A round seam probe is gripped near its middle and hung from a swivel, so that its slope can be set. One hex screw should do both jobs: grip the probe and lock the swivel. 200 a year.

- The probe wears a split insulating sleeve, 26 mm outside and 18 mm long, with a 30 mm rim at its upper end.
- Above the rim, the probe widens to a square body, 48 mm across. It begins 11 mm above the sleeve's middle.
- The swivel's other half is a flat cheek, 10 mm thick and 16 mm high, that ends 8 mm past its 6.6 mm hole. It must clear the body as it turns. On the other side of the hole, 13.5 mm from its axis, a shoulder rises 10 mm from the cheek's face, beside the end of whatever is clamped there.
- Screw: M6 x 30, put in through the cheek.
- The sleeve is brittle and must not be crushed by a strong hand.

One screw for both jobs means a split ring whose lug is also the swivel's face. The screw passes the cheek and the near half of the lug, and threads into the far half. As it tightens, it shuts the ring and presses the lug on the cheek.

The ring has a 26 mm bore, 5 mm walls and the sleeve's 18 mm length. The lug is 20 mm thick, which with the cheek uses the screw's 30 mm; the far half gets 11.5 mm of thread.

The slit is only 1 mm. It closes at the lug's tip before the ring is overstrained. The screw stands 9 mm from that tip and 19 mm from the middle of the ring's wall, so of any further pull, all of which clamps the swivel, the tip takes two thirds and the ring only 9/28, a third. A strong hand's 10 N m pulls about 8.3 kN. That puts 2.7 kN in the ring and 2700 / (13 x 18) = 12 MPa on the sleeve, whose phenolic laminate bears over 100.

The screw stands 34.5 mm from the probe's axis. That puts it 15 mm from the body's lower edge, and the cheek's corners sweep 11.3 mm. The lug ends 9 mm past the screw; its own corners sweep 12.7 mm and pass the shoulder at 13.5 mm. 6061, milled, bored, and slit last.

The model, in build123d:

```python
"""Probe holder. One screw grips the probe and clamps the swivel; the slit shuts at its tip before the ring is overstrained."""

from build123d import *

CLEAR = {3: 3.4, 4: 4.5, 5: 5.5, 6: 6.6, 8: 9}  # ISO 273, medium
LEAD_IN = 0.5
HOLDER_D = 36
HOLDER_L = 18
HOLDER_REACH = 34.5
HOLDER_LUG = (-8, 12)
HOLDER_SLIT = 1
SLEEVE_D = 26
HIGH = (Align.CENTER, Align.CENTER, Align.MAX)
MY = (0, -1, 0)


def facing(way, *points):
    """Places at the points, each with its z along way: out of a hole's mouth, or toward a screw's head."""
    return [Plane(origin=p, z_dir=way).location for p in points]


def hole(d, depth):
    Cylinder(d / 2, depth, align=HIGH, mode=Mode.SUBTRACT)


def sink(d, bore):
    """A 90 degree countersink."""
    Cone(bore / 2, d / 2, (d - bore) / 2, align=HIGH, mode=Mode.SUBTRACT)


def seat(d, depth):
    """A fitting bore with its lead-in."""
    hole(d, depth)
    sink(d + 2 * LEAD_IN, d)


def between(x, y, z, mode=Mode.ADD):
    """A box between two values on each axis."""
    with Locations(tuple(sum(ends) / 2 for ends in (x, y, z))):
        Box(*(abs(b - a) for a, b in (x, y, z)), mode=mode)


def holder_outline():
    with BuildSketch() as outline:
        Circle(HOLDER_D / 2)
        with Locations((0, sum(HOLDER_LUG) / 2)):
            Rectangle(HOLDER_REACH + HOLDER_L / 2, HOLDER_LUG[1] - HOLDER_LUG[0], align=(Align.MAX, Align.CENTER))
        fillet([v for v in outline.vertices() if -HOLDER_D / 2 < v.X < 0], 4.5)
    return outline.sketch


with BuildPart() as holder:
    extrude(holder_outline(), amount=HOLDER_L / 2, both=True)
    with Locations((0, 0, HOLDER_L / 2)):
        seat(SLEEVE_D, HOLDER_L)
    with Locations(*facing(MY, (-HOLDER_REACH, HOLDER_LUG[0], 0))):
        hole(6, HOLDER_LUG[1] - HOLDER_LUG[0])
        hole(CLEAR[6], -HOLDER_LUG[0])
    between((-2 * HOLDER_REACH, 0), (-HOLDER_SLIT / 2, HOLDER_SLIT / 2), (-HOLDER_L, HOLDER_L), Mode.SUBTRACT)

result = holder.part
```
